A 25 mm piston is built from two halves, clamped on a rod. This is the half on the rod's side. Datum: the joint between the halves, Z towards the rod's shoulder.

- Rod: pilot 5.97 mm; its shoulder bears at Z = 3.8.
- Two-way piston seal for a groove 18 mm at the floor, 2.1 mm wide.
- A 6 × 1 O-ring at the joint must stop air creeping along the rod.
- The rear half carries the guide band, so this half must not touch the bore.
- Up to 10 bar on either side. The front face lands on a soft ring, 12 to 20.5 mm across.
- 1,500 a year.

Only 3.8 mm is available, and most of it goes to the seal: a 2.3 mm groove between lands of 0.8 and 0.7 mm. The front land overhangs the groove's floor by 3.25 mm. With 10 bar behind the seal it bends at 6 × (1 × 3.25² / 2) / 0.8² = 50 MPa, which 6061-T6 carries easily.

The outside is 24.5 mm, so it stays 0.25 mm off the bore and the band alone guides.

At the joint, a 7.5 mm counterbore 1.4 mm deep takes the O-ring. The ring is squeezed between the counterbore's wall and the rod, and a lead-in guides it there.

The half is turned from bar. Bore, O-ring seat and seal groove are cut in one chucking, because both seals depend on being concentric with the rod.

CAD program (CadQuery, mm):

```python
"""Front piston half. Carries the piston seal, and the O-ring that seals it to the rod."""

import cadquery as cq

PISTON_D = 24.5  # only the wear band meets the bore
PISTON_BORE = 6
FRONT_LAND, MIDDLE_LAND = 0.8, 0.7
PISTON_GROOVE_D, PISTON_GROOVE_W = 18, 2.3
RING_SEAT_D, RING_SEAT_H = 7.5, 1.4  # between the halves; squeezes the O-ring by 23%
RING_LEAD = (0.6, 0.35)
PISTON_EDGE = 0.2
FRONT_HALF_T = FRONT_LAND + PISTON_GROOVE_W + MIDDLE_LAND


def turned(*outline):
    """A body of revolution about z from (diameter, z) corners."""
    return (
        cq.Workplane("XZ")
        .polyline([(d / 2, z) for d, z in outline])
        .close()
        .revolve(360, (0, 0, 0), (0, 1, 0))
    )


top, edge = FRONT_HALF_T, PISTON_EDGE
run, rise = RING_LEAD

result = turned(
    # outside, with the seal groove
    (PISTON_D - 2 * edge, 0),
    (PISTON_D, edge),
    (PISTON_D, MIDDLE_LAND),
    (PISTON_GROOVE_D, MIDDLE_LAND),
    (PISTON_GROOVE_D, MIDDLE_LAND + PISTON_GROOVE_W),
    (PISTON_D, MIDDLE_LAND + PISTON_GROOVE_W),
    (PISTON_D, top - edge),
    (PISTON_D - 2 * edge, top),
    # rod bore and O-ring seat
    (PISTON_BORE + 2 * edge, top),
    (PISTON_BORE, top - edge),
    (PISTON_BORE, RING_SEAT_H),
    (RING_SEAT_D, RING_SEAT_H),
    (RING_SEAT_D, run),
    (RING_SEAT_D + 2 * rise, 0),
)
```
